A 7-inch propeller for a lifting drone, turning clockwise as seen from above. It must give at least 15 N of static thrust and stand 21,500 rpm; the motor has 0.14 N m continuously and 0.3 at its peak.

It sits on a 14 mm flat seat with shallow radial grooves and is clamped by an M5 nut with an 11.8 mm flange. The shaft is 5 mm, with thread for a hub 7 mm high. The nearest fixed post is 94.6 mm from the axis. Crews hit branches with it and replace it themselves, so it should bend before it shatters and cost little. Outdoors, -10 to 40 °C. Twelve thousand a year with the craft, plus spares.

Tough, cheap and twisted in shape: that points to injection-moulded polycarbonate. Three blades reach 179 mm across, 5 mm short of the post. The pitch is 3.5 inches, low, because the torque should go into lift and not speed. The chord is widest, about 17 mm, near 30 mm radius.

The pull of a spinning blade peaks at its root. The blade therefore thickens from 2.4 mm at 16 mm radius to 4.2 at 7 mm, inside the hub. I estimate 37 MPa there at full speed, against about 60 for the material; a spin test must confirm it, and thrust is to be measured too.

The section has a round nose and stays full until near its tail, then closes to 0.4 mm, so that the melt reaches the edge. The hub is 14.6 x 7 mm with a 5.1 mm bore and 1 degree of draft. Six pockets from below core out its thick wall against sink marks.

The model, in FreeCAD:

```python
"""Propeller CW."""

import math

import FreeCAD as App
import Part
from FreeCAD import Vector

SIDES = (1, -1)
BLADES, HUB_D, HUB_H, HUB_BORE, HUB_DRAFT = 3, 14.6, 7, 5.1, 1
HUB_POCKETS, HUB_POCKET_D, HUB_POCKET_AT, HUB_POCKET_DEPTH = 6, 2.3, 4.9, 5.5
BLADE_Z, BLADE_EDGE, CAMBER = 3.4, 0.4, 0.04
BLADE_ROOT = [(4.5, -5.4, 5.3, 1.2, 5.6), (7, -5.2, 5.2, 2.4, 4.2), (10, -6.0, 5.3, 3.8, 3.1)]  # flares into the hub, which takes the blade's pull
BLADE = [*BLADE_ROOT, (16, -8.5, 5.6, 5.3, 2.4), (22, -10.0, 5.6, 5.7, 2.1), (28, -10.8, 5.4, 5.8, 1.9),
         (35, -11.3, 4.9, 5.7, 1.8), (42, -11.4, 4.3, 5.3, 1.7), (50, -11.2, 3.5, 4.2, 1.6), (58, -10.7, 2.8, 3.3, 1.5), (66, -9.7, 2.3, 2.6, 1.4),
         (74, -8.3, 2.1, 2.0, 1.4), (80, -6.9, 2.2, 1.6, 1.4), (84, -5.6, 2.3, 1.3, 1.4), (87, -4.1, 2.2, 1.0, 1.4), (88.7, -2.6, 1.7, 0.7, 1.4), (89.5, -1.3, 0.8, 0.3, 1.4)]
AEROFOIL = [(0, 0), (0.025, 0.5), (0.1, 0.82), (0.3, 1), (0.55, 0.95), (0.8, 0.76), (0.92, 0.52), (1, 0)]


def camber_line(row, hand):
    """Points (y, z, half thickness) of a blade's section, from its leading to its trailing edge."""
    _, lead, trail, rise, thick = row
    chord = trail - lead
    return [(hand * (lead + chord * f), BLADE_Z + rise * (0.5 - f) + CAMBER * chord * 4 * f * (1 - f), (BLADE_EDGE + (thick - BLADE_EDGE) * full) / 2) for f, full in AEROFOIL]


def spline(points, parameters):
    """Edge through the points, at the given parameters."""
    curve = Part.BSplineCurve()
    curve.interpolate(Points=points, Parameters=parameters)
    return curve.toShape()


hand = 1

shares = [math.sqrt(f) for f, _ in AEROFOIL]
sections = []
for row in BLADE:
    upper, lower = ([Vector(row[0], y, z + way * half) for y, z, half in camber_line(row, hand)] for way in SIDES)
    sections.append(Part.Wire([spline(upper, shares), Part.LineSegment(upper[-1], lower[-1]).toShape(),
                               spline(lower[::-1], [1 - f for f in shares[::-1]]), Part.LineSegment(lower[0], upper[0]).toShape()]))
blade = Part.makeLoft(sections, True, False, False, 8)

hub = Part.makeCone(HUB_D / 2, HUB_D / 2 - HUB_H * math.tan(math.radians(HUB_DRAFT)), HUB_H)
blades = [blade.rotated(Vector(0, 0, 0), Vector(0, 0, 1), i * 360 / BLADES) for i in range(BLADES)]
part = hub.multiFuse(blades).removeSplitter()
part = part.cut(Part.makeCylinder(HUB_BORE / 2, HUB_H + 2, Vector(0, 0, -1)))
for i in range(HUB_POCKETS):
    angle = math.radians((180 + i * 360) / HUB_POCKETS)
    at = Vector(HUB_POCKET_AT * math.cos(angle), HUB_POCKET_AT * math.sin(angle), 0)
    part = part.cut(Part.makeCone(HUB_POCKET_D / 2, HUB_POCKET_D / 2 - 0.1, HUB_POCKET_DEPTH, at))

result = part
Part.show(result)
```
